This is the front hull section of a 720 g radio-controlled delta. It holds the battery and carries the front of a removable lid. Stations run aft from the nose, offsets from the centreline, heights from the wing plane.

- Nose joint at station 96: two 1.75 mm pins at offsets ±44, height 0, entering 9 mm.
- Mid-body joint at station 320: the same pins at ±70.3, height 0.
- Outer contour: half width 51 at station 100 and about 88 at 280, crown 29.5 and 43, belly about 19 and 27 deep. It meets the wing roots at offset ±116.
- Equipment tray: 50 wide, stations 106 to 285, underside at height −15.
- Lid: 1 mm thick, flush, half width 46 at station 137, 58 at 232 and 54 at 300, with an arched front edge at station 102. A 14 mm wide tongue hooks under the body there.
- Battery: 175 g at station 150, under 10 g. Landings are on the belly, on grass.
- Every gram counts.
- 100 a year.

Low mass decides the material: foaming PLA at 0.7 g/cm³, filament-printed with 0.55 mm skins. The section is 224 mm long and up to 232 mm wide. It stands on its front former, corner to corner on a 220 mm bed, with its rear end upward.

The 1 mm former gives a flat glue face, and a 64 × 28 mm opening lightens it. Two rails, 1.1 mm thick at offsets ±23, rise from the belly to height −15. They carry the tray and pass the battery's 0.175 × 98 = 17 N into the skin. Upright webs stand at offset 70 where the hull is wide enough, and end at the rear pins.

The lid lies in a recess with 0.25 mm of play, on a 1 mm ledge that reaches 3.5 mm under its edge. Two short ribs stiffen the ledge beside the tongue, where the lid pulls upward. The pin bosses run out in cones, so they print without support.

CAD program (CadQuery, mm):

```python
"""Fore body.

It is modelled with x = offset (right positive), y = -station and z = height. The result is then turned to stand on the bed:
its origin lies on the centreline at station 96, height 0; z runs aft, and x points to the right and up at 45 degrees.
"""

import math
import cadquery as cq

SKIN = 0.55  # skins and webs
PLATE = 1.0  # former, lid, and the lid's ledge with its short ribs
GLUE = 0.1  # gap between the lid and its ledge
PLAY = 0.25  # round the lid
LEAD_IN = 0.4  # chamfer on pin bores
FAR = 70  # above and below everything
BODY_ROWS = [(0, 3, 2, 66, 0), (40, 32, 19, 66, 0), (100, 51, 29.5, 66, 0), (160, 63.5, 36, 65, 100), (220, 71.5, 40.5, 63, 310),
             (280, 75, 43, 62, 640), (350, 77, 44, 62, 860), (420, 75, 42, 64, 900), (520, 67, 34, 75, 650), (630, 54, 19, 95, 210)]
NOSE_JOINT, MID_JOINT, TAIL_JOINT = 96, 320, 520  # stations of the print joints
REAR_FACE = 609
FIN_WEB = 70  # offset of the upright webs
FLOOR = -15  # top of the tray's rails
RAIL = 23  # offset of the rails
HALF_SPAN, TIP_LEADING, TIP_TRAILING = 340, 519.5, 601
LEADING_SWEEP, TRAILING_SWEEP = 43, 4.8
THICKNESS, BLUNT = 0.10, 1.2  # NACA 0010 with a blunt trailing edge
ROOT = 116
PIN_LENGTH = 18
PIN_BORE = 2.0
PIN_BOSS = 5
PIN_WEB = 14
NOSE_PIN = 44
LID_SIDE = [(36, 90), (46, 137), (53.5, 178), (58, 232), (54, 300), (47, 350), (41.5, 400), (38, 460), (35, 524)]
LID_ARCH = [(0, 102), (12, 104), (24, 111), (36, 122.5), (46, 137), (62, 172)]
LEDGE = 3.5
TONGUE_WIDE = 14


def leading_edge(x):
    return TIP_LEADING - (HALF_SPAN - abs(x)) * math.tan(math.radians(LEADING_SWEEP))


def trailing_edge(x):
    return TIP_TRAILING + (HALF_SPAN - abs(x)) * math.tan(math.radians(TRAILING_SWEEP))


def airfoil(u, thick):
    """Half the thickness of a NACA four-digit section at the share u of its chord."""
    return 5 * thick * (0.2969 * math.sqrt(u) - 0.126 * u - 0.3516 * u**2 + 0.2843 * u**3 - 0.1036 * u**4) + u * BLUNT / 2


def body_curves():
    """Fair curves through the rows. Widths and heights are faired as squares, which rounds the nose."""
    stations = [row[0] for row in BODY_ROWS]
    return [cq.Edge.makeSpline([cq.Vector(*p) for p in points], parameters=stations)
            for points in ([(s, w * w, c * c) for s, w, c, _, _ in BODY_ROWS], [(s, b / 100, f) for s, _, _, b, f in BODY_ROWS])]


BODY_CURVES = body_curves()


def height_squared(x, s, side=1):
    """The square of the upper (1) or lower (-1) skin's height; negative outside the outline."""
    (_, wide, crown), (_, belly, fairing) = (c.positionAt(s, mode="parameter").toTuple() for c in BODY_CURVES)
    chord = trailing_edge(x) - leading_edge(x)
    u = (s - leading_edge(x)) / chord
    wing = airfoil(u, THICKNESS * chord) ** 2 if u > 0 else 1.1019 * (THICKNESS * chord) ** 2 * u
    body = crown * (wide - x * x) / (wide + x * x)
    fillet_in = max(fairing - abs(wing - body), 0) ** 3 / (6 * max(fairing, 1) ** 2)
    flatten = 1 - (1 - belly) * max(1 - (x / ROOT) ** 2, 0) ** 2 if side < 0 else 1
    return (max(wing, body) + fillet_in) * flatten**2


def height(x, s, side=1):
    return side * math.sqrt(max(height_squared(x, s, side), 0))


def half_width(s):
    inside, outside = 0, HALF_SPAN
    for _ in range(50):
        x = (inside + outside) / 2
        inside, outside = (x, outside) if height_squared(x, s) > 0 else (inside, x)
    return outside


def normal(x, s, side=1, step=0.01):
    return cq.Vector(height_squared(x - step, s, side) - height_squared(x + step, s, side),
                     height_squared(x, s + step, side) - height_squared(x, s - step, side), 4 * step * height(x, s, side)).normalized()


def skin_point(x, s, side=1, depth=0, square_to=cq.Vector(0, 1, 0)):
    """The point that lies depth under the skin, within a section square to the given direction."""
    out = normal(x, s, side)
    within = out - square_to * out.dot(square_to)
    return cq.Vector(x, -s, height(x, s, side)) - within * (depth / within.dot(within))


def steps(first, last, count):
    return [first + (last - first) * k / count for k in range(count + 1)]


def curve(points, closed=False):
    return cq.Edge.makeSpline(points, periodic=closed, parameters=list(range(len(points) + closed)))


def ring(upper, lower):
    """A section of two curves that run the same way, closed by a straight line at each end."""
    return cq.Wire.assembleEdges([curve(upper), cq.Edge.makeLine(upper[-1], lower[-1]),
                                  curve(lower[::-1]), cq.Edge.makeLine(lower[0], upper[0])])


def front_loft(stations, depth):
    """The body ahead of the wing roots, depth under its skin. Each section starts at the keel."""
    turns = steps(-math.pi / 2, 1.5 * math.pi, 40)[:-1]
    sections = [[skin_point(wide * math.cos(t), s, 1 if math.sin(t) > -1e-9 else -1, depth) for t in turns] for s in stations for wide in [half_width(s)]]
    return cq.Workplane(obj=cq.Solid.makeLoft([cq.Wire.assembleEdges([curve(points, closed=True)]) for points in sections]))


def deck(depth):
    """All that lies more than depth under the skin, along the lid."""
    sections = []
    for s in steps(NOSE_JOINT - 10, TAIL_JOINT + 16, 18):
        reach = 0.88 * math.sqrt(BODY_CURVES[0].positionAt(s, mode="parameter").y)
        top = [skin_point(x, s, 1, depth) for x in steps(-reach, reach, 14)]
        sections.append(ring(top, [cq.Vector(p.x, p.y, -FAR / 2) for p in (top[0], top[-1])]))
    return cq.Workplane(obj=cq.Solid.makeLoft(sections))


def across(s):
    """The section at a station: x to the right, y up, extruding aft."""
    return cq.Workplane("XZ", origin=(0, -s, 0))


SIDES = (1, -1)  # right, left
NOSE_PINS = [side * NOSE_PIN for side in SIDES]
BODY_PINS = [side * (FIN_WEB + SKIN / 2) for side in SIDES]
FORE_BED = cq.Plane(origin=(0, -NOSE_JOINT, 0), xDir=(1, 0, 1), normal=(0, -1, 0))


def in_plan(points):
    return [(x, -s) for x, s in points]


def block(x0, x1, s0, s1, z0=-FAR, z1=FAR):
    return cq.Workplane("XY", origin=(x0, -s1, z0)).box(x1 - x0, s1 - s0, z1 - z0, centered=False)


def both_sides(shape):
    return shape.mirror("YZ", union=True)


def pin_boss(x, s, way):
    """The boss for half a pin, on one side (way) of a joint face. It runs out in a cone, which prints without support."""
    return (
        cq.Workplane(cq.Plane(origin=(x, -s, 0), xDir=(1, 0, 0), normal=(0, 0, -way)))
        .polyline([(0, 0), (PIN_BOSS / 2, 0), (PIN_BOSS / 2, PIN_LENGTH / 2 + 1), (0.15, PIN_LENGTH / 2 + 4), (0, PIN_LENGTH / 2 + 4)])
        .close()
        .revolve(360, (0, 0, 0), (0, 1, 0))
    )


def pin_hole(x, s):
    """The bore for a pin on both sides of a joint face, with a lead-in at each mouth."""
    radius, deep = PIN_BORE / 2, PIN_LENGTH / 2 + 0.5
    return (
        cq.Workplane("XY", origin=(x, -s, 0))
        .polyline([(0, -deep), (radius, -deep), (radius, -LEAD_IN), (radius + LEAD_IN, 0), (radius, LEAD_IN), (radius, deep), (0, deep)])
        .close()
        .revolve(360, (0, 0, 0), (0, 1, 0))
    )


def bay(grow):
    """The room between the lid's sides."""
    right, left = [in_plan((side * (x + grow), s) for x, s in LID_SIDE) for side in SIDES]
    return (
        cq.Workplane("XY", origin=(0, 0, -FAR))
        .spline(right)
        .lineTo(*left[-1])
        .spline(left[-2::-1], includeCurrent=True)
        .close()
        .extrude(2 * FAR)
    )


def hatch(grow):
    """The lid's outline: the bay behind its arched front."""
    half = [(x * (1 + grow / 75), s - grow) for x, s in LID_ARCH]
    return (
        cq.Workplane("XY", origin=(0, 0, -FAR))
        .spline(in_plan([(-x, s) for x, s in half[:0:-1]] + half))
        .lineTo(FIN_WEB, -REAR_FACE)
        .lineTo(-FIN_WEB, -REAR_FACE)
        .close()
        .extrude(2 * FAR)
        .intersect(bay(grow))
    )


def body_rooms(inside, structure):
    """The side cells and the bay: what the bay's walls, its ledge and the given structure leave of the inside."""
    cells = inside.cut(bay(PLAY + SKIN)).cut(structure)
    middle = bay(PLAY).intersect(deck(2 * PLATE + GLUE)).intersect(inside).cut(structure)
    return cells, middle


def hatch_opening():
    """The lid's recess with the opening inside its ledge."""
    return (
        hatch(PLAY)
        .cut(deck(PLATE + GLUE))
        .union(hatch(-LEDGE))
        .intersect(block(-ROOT, ROOT, 0, REAR_FACE, 10))
    )


stations = steps(NOSE_JOINT - 2, MID_JOINT + 2, 19)

# former, rails and webs
structure = (
    across(NOSE_JOINT - 3)
    .rect(2 * ROOT, 2 * FAR)
    .ellipse(32, 14)
    .extrude(PLATE + 3)
    .union(both_sides(block(RAIL - SKIN, RAIL + SKIN, NOSE_JOINT, MID_JOINT + 3, -FAR, FLOOR)))
    .union(both_sides(block(FIN_WEB, FIN_WEB + SKIN, NOSE_JOINT, MID_JOINT + 3)))
    .union(both_sides(block(ROOT - SKIN, ROOT + 20, NOSE_JOINT, MID_JOINT + 3)))
    .union(both_sides(block(TONGUE_WIDE / 2 + 2, TONGUE_WIDE / 2 + 2 + PLATE, NOSE_JOINT, LID_ARCH[0][1] + LEDGE, 14)))  # stiffen the ledge over the lid's tongue
    .union(both_sides(block(NOSE_PIN, ROOT, NOSE_JOINT, NOSE_JOINT + PIN_WEB, -SKIN / 2, SKIN / 2)))
)
for x in NOSE_PINS:
    structure = structure.union(pin_boss(x, NOSE_JOINT, 1))
for x in BODY_PINS:
    structure = structure.union(pin_boss(x, MID_JOINT, -1))

body = front_loft(stations, 0).intersect(block(-ROOT, ROOT, NOSE_JOINT, MID_JOINT))
for room in body_rooms(front_loft(stations, SKIN), structure):
    body = body.cut(room)
body = body.cut(hatch_opening())
for x in NOSE_PINS:
    body = body.cut(pin_hole(x, NOSE_JOINT))
for x in BODY_PINS:
    body = body.cut(pin_hole(x, MID_JOINT))

result = cq.Workplane(obj=body.solids().val().moved(cq.Location(FORE_BED).inverse))
```
